- Drives the lifting arm of a school robot from a hobby servo.
- Datum: the face of the servo's disc horn, z outward.
- Horn: 20 mm disc, centring boss 8 by 1 high, M3 threads on a circle of 14.
- Meshes with a printed gear of 64 teeth, module 1, pressure angle 25 degrees, 44 away. Its teeth lie from z 0.2 to 10.2.
- A nylon spacer, 6 by 10, is clamped on the far face by an M3 screw along the axis into the servo. It runs in a plate that lies from z 18.8 to 20.3.
- The gear is slid into mesh from the far side.
- With the arm lowered, the gear's centre lies 83 degrees clockwise from the line of horn screws, seen from the far side. Assemblers must be able to see this position.
- Stall torque 2 N m; storage at up to 45 °C.
- 300 a year.

The centre distance settles the teeth: 2 × 44 − 64 = 24 at module 1, a pitch radius of 12. At stall one tooth then sees 2 N m / 12 mm = 167 N. The pinion is printed solid and flat, so the layers run along that load. PETG keeps its shape in storage where PLA comes close to softening, and 300 a year do not pay for a mould.

It is 10.4 wide and overlaps the gear by about 0.2 on both sides. It also lets the 10 mm spacer reach right through the bearing plate.

A seat of 8.2 by 1.2 fits over the horn's boss and centres the pinion. Two 3.3 holes at radius 7 take the drive screws, and a third on the axis takes the spacer's screw. The root radius is 10.65, which leaves 2 of plastic outside the holes.

The teeth are bevelled 0.6 at the far face, where they slide into mesh. A small round dimple there marks the direction of the gear with the arm lowered.

The model, in build123d:

```python
"""Lift pinion. z = 0 lies on the horn, which is put on with the servo at the low end of its travel."""

from math import acos, cos, degrees, radians, sin, tan
from build123d import *

PLAY = 0.2  # of a printed or moulded fit
M3_CLEAR = 3.3
LEAD_IN = 0.3
HORN_SCREW_R = 7
HORN_BOSS_D, HORN_BOSS_H = 8, 1  # centres the pinion
MODULE, PRESSURE_ANGLE, BACKLASH, DEDENDUM, ROOT_ROUND = 1, 25, 0.25, 1.35, 0.35
GEAR_TEETH, PINION_TEETH = 64, 24
PINION_W = 10.4
TOOTH_LEAD, MARK_D, MARK_DEPTH, MARK_INSET = 0.6, 1.4, 0.6, 2.8  # bevel of the teeth's ends, and the timing marks
LIFT_RATIO = GEAR_TEETH / PINION_TEETH
ARM_ANGLE = -56
PINION_ANGLE = 90 - (ARM_ANGLE + 90) * LIFT_RATIO + 180 / PINION_TEETH
BASE = (Align.CENTER, Align.CENTER, Align.MIN)


def polar(radius, angle):
    return radius * cos(radians(angle)), radius * sin(radians(angle))


def gear_sketch(teeth, module=MODULE, phase=0):
    """Involute teeth with round roots, each flank an arc through its foot, pitch and tip points; a tooth stands at `phase`."""
    pitch = module * teeth / 2
    base, root, tip = pitch * cos(radians(PRESSURE_ANGLE)), pitch - DEDENDUM * module, pitch + module

    def half(radius):
        roll = lambda r: degrees(tan(acos(base / r)) - acos(base / r))
        return 90 / teeth - degrees(BACKLASH / 4 / pitch) + roll(pitch) - roll(radius)

    start = max(base, root + ROOT_ROUND)
    with BuildSketch() as gear:
        with BuildLine():
            for k in range(teeth):
                at = phase + k * 360 / teeth
                for side in (-1, 1):
                    ThreePointArc(*[polar(r, at + side * half(r)) for r in (start, pitch, tip)])
                Line(polar(tip, at - half(tip)), polar(tip, at + half(tip)))
                ThreePointArc(polar(start, at + half(start)), polar(root, at + 180 / teeth), polar(start, at + 360 / teeth - half(start)))
        make_face()
    return gear.sketch


def lift_teeth(teeth, width, mark_angle, mark_z):
    """Toothed disc with the teeth's ends bevelled at its upper face, where they slide into mesh, and a timing mark."""
    pitch = MODULE * teeth / 2
    tip = pitch + MODULE
    with BuildPart() as disc:
        extrude(gear_sketch(teeth), width)
        with BuildSketch(Plane.XZ):
            Polygon((tip - TOOTH_LEAD, width), (tip + TOOTH_LEAD, width), (tip + TOOTH_LEAD, width - 2 * TOOTH_LEAD), align=None)
        revolve(axis=Axis.Z, mode=Mode.SUBTRACT)
        with Locations((*polar(pitch - MARK_INSET, mark_angle), mark_z)):
            Cylinder(MARK_D / 2, 2 * MARK_DEPTH, mode=Mode.SUBTRACT)
    return disc.part


def horn_seat():
    """Room for the horn's boss, above the face z = 0 that lies on the horn."""
    radius, depth = (HORN_BOSS_D + PLAY) / 2, HORN_BOSS_H + PLAY
    with BuildPart() as seat:
        Cylinder(radius, depth, align=BASE)
        Cone(radius + LEAD_IN, radius, LEAD_IN, align=BASE)
    return seat.part


with BuildPart() as pinion:
    add(lift_teeth(PINION_TEETH, PINION_W, PINION_ANGLE - 90, PINION_W))
    add(horn_seat(), mode=Mode.SUBTRACT)
    with GridLocations(HORN_SCREW_R, 0, 3, 1):  # 25T disc horn: M3 on a circle of 14
        Hole(M3_CLEAR / 2)

result = pinion.part
```
